- The hollow shaft that turns a prosthetic hand. The hand's electric socket, 7.95 mm across, slides into it from the front.
- Datum: the forearm's end face; forward is positive.
- Bearings 17 × 26 × 5 at 1 to 6 and −11.5 to −6.5.
- Gear: 14 mm bore, −22.5 to −11.5, against the rear bearing. It drives through a split tolerance ring, 13 × 14 × 6, centred at −17, which slips at 3.4 N m (3.6 at most). The gear must stay centred, and stay on under a 200 N pull while it slips.
- Ring magnet 10 × 16 × 5 at the tail. The probe that reads it ends at −33.5 and needs a gap of about 0.8 mm.
- Hand's fork: 17 mm bore, from 9 to 18.2. An M5 screw at 13.5 holds it, and must come out without marking the bore.
- Worst side load: 73 N at the fingertips, 208 mm forward.
- 50 a year.

Bearings, gear and magnet all go on from the rear, so the diameters only step down that way: 17, 13.97, 11.98 and 9.95 mm. Turned 7075 with an 8 mm bore is light and strong enough. The fingertip load bends the nose with about 14 N m, or some 35 MPa at the screw's slot.

The tolerance ring lies in a 13 mm groove between two lands. The lands centre the gear with 0.03 mm of play, so the ring only has to carry torque. In the groove 3.6 N m gives 10 MPa of shear.

A slipping gear holds nothing endwise, so a shim and a 12 mm circlip stand behind it. At 200 N the circlip's groove bears 200/8.85 = 22.6 MPa.

A collar of 19.6 mm between front bearing and fork takes a push on the hand; a pull goes through circlip, shim and gear to the rear bearing. The M5 screw's tip stands in a flat-bottomed slot 1.5 mm deep. It locks the hand by shape, and any burr stays below the surface.

The part in CadQuery (millimetres):

```python
"""Wrist spindle."""

import cadquery as cq

RUN = 0.05
FINE = 0.02
LEAD_IN = 0.3
SEAT = 0.012
PROBE_L = 6
PROBE_GAP = 0.8
ROTATOR_L = 12
WRIST_BEARING = (17, 26, 5)
WRIST_BEARING_Z = (1, 0.5 - ROTATOR_L)
SPINDLE_COLLAR_D, SPINDLE_END, SPINDLE_FLAT, SPINDLE_FLAT_W, SPINDLE_SEAT_D = 19.6, 18, 7, 5.8, 14
SOCKET_D = 8
WRIST_GEAR_W = 7
WRIST_GEAR_HUB = 4
WRIST_SLIP_RING = (13, SPINDLE_SEAT_D, 6)
GEAR_PLAY = 0.03
GEAR_FLOAT = 0.1
SPINDLE_SHIM = (12, 18, 1)  # DIN 988
CIRCLIP_GROOVE_D = 11.5
CIRCLIP_GROOVE_W = 1.1
MOUNT_T = 3
MOUNT_LEG_H = 21.5
WRIST_MAGNET = (10, 16, 5)
MOUNT_Z = -ROTATOR_L - MOUNT_LEG_H - 2 * MOUNT_T
FLEX_X = 36
FORK_X = (-27, -14)
FORK_SCREW_X = -22.5
FAR = 400


def profile(*points):
    """The half section of a round piece about Z, from (radius, z) corners; a third number is a corner's chamfer."""
    corners = []
    for before, here, after in zip(points[-1:] + points[:-1], points, points[1:] + points[:1]):
        at = cq.Vector(*here[:2])
        corners += [at + (cq.Vector(*p[:2]) - at).normalized() * here[2] for p in (before, after)] if len(here) > 2 else [at]
    return cq.Workplane("XZ").polyline([(c.x, c.y) for c in corners]).close()


GEAR_END = WRIST_BEARING_Z[1] - WRIST_GEAR_HUB - WRIST_GEAR_W
WRIST_SLIP_Z, SHIM_Z = (GEAR_END + WRIST_BEARING_Z[1]) / 2, GEAR_END - GEAR_FLOAT - SPINDLE_SHIM[2]
WRIST_SLIP_GROOVE = [WRIST_SLIP_Z + side * (WRIST_SLIP_RING[2] / 2 + GEAR_FLOAT) for side in (-1, 1)]
CIRCLIP_GROOVE = (SHIM_Z - CIRCLIP_GROOVE_W, SHIM_Z)
SPINDLE_TAIL, SPINDLE_LAND_R, SPINDLE_STEP_R = MOUNT_Z + PROBE_L + PROBE_GAP, (SPINDLE_SEAT_D - GEAR_PLAY) / 2, (SPINDLE_SHIM[0] - FINE) / 2
FORK_START, FRONT_BEARING_END = FLEX_X + FORK_X[0], WRIST_BEARING_Z[0] + WRIST_BEARING[2]
SPINDLE = ((SOCKET_D / 2, SPINDLE_TAIL, LEAD_IN), ((WRIST_MAGNET[0] - RUN) / 2, SPINDLE_TAIL, LEAD_IN), ((WRIST_MAGNET[0] - RUN) / 2, SPINDLE_TAIL + WRIST_MAGNET[2]),
           (SPINDLE_STEP_R, SPINDLE_TAIL + WRIST_MAGNET[2], LEAD_IN), (SPINDLE_STEP_R, CIRCLIP_GROOVE[0]), *((CIRCLIP_GROOVE_D / 2, z) for z in CIRCLIP_GROOVE),
           (SPINDLE_STEP_R, CIRCLIP_GROOVE[1]), (SPINDLE_STEP_R, GEAR_END - GEAR_FLOAT), (SPINDLE_LAND_R, GEAR_END - GEAR_FLOAT, LEAD_IN),
           (SPINDLE_LAND_R, WRIST_SLIP_GROOVE[0]), *((WRIST_SLIP_RING[0] / 2, z) for z in WRIST_SLIP_GROOVE),
           (SPINDLE_LAND_R, WRIST_SLIP_GROOVE[1]), (SPINDLE_LAND_R, WRIST_BEARING_Z[1]),
           ((WRIST_BEARING[0] + SEAT) / 2, WRIST_BEARING_Z[1], LEAD_IN), ((WRIST_BEARING[0] + SEAT) / 2, FRONT_BEARING_END),
           (SPINDLE_COLLAR_D / 2, FRONT_BEARING_END), (SPINDLE_COLLAR_D / 2, FORK_START),
           ((WRIST_BEARING[0] - RUN) / 2, FORK_START), ((WRIST_BEARING[0] - RUN) / 2, SPINDLE_END - 0.2, 0.5), (SOCKET_D / 2, SPINDLE_END - 0.2, LEAD_IN))

flat = (
    cq.Workplane("XY")
    .box(2 * FAR, FAR - SPINDLE_FLAT, SPINDLE_FLAT_W, centered=(True, False, True))
    .translate((0, -FAR, FLEX_X + FORK_SCREW_X))
)
spindle = profile(*SPINDLE).revolve(360, (0, 0, 0), (0, 1, 0)).cut(flat)

result = spindle
```
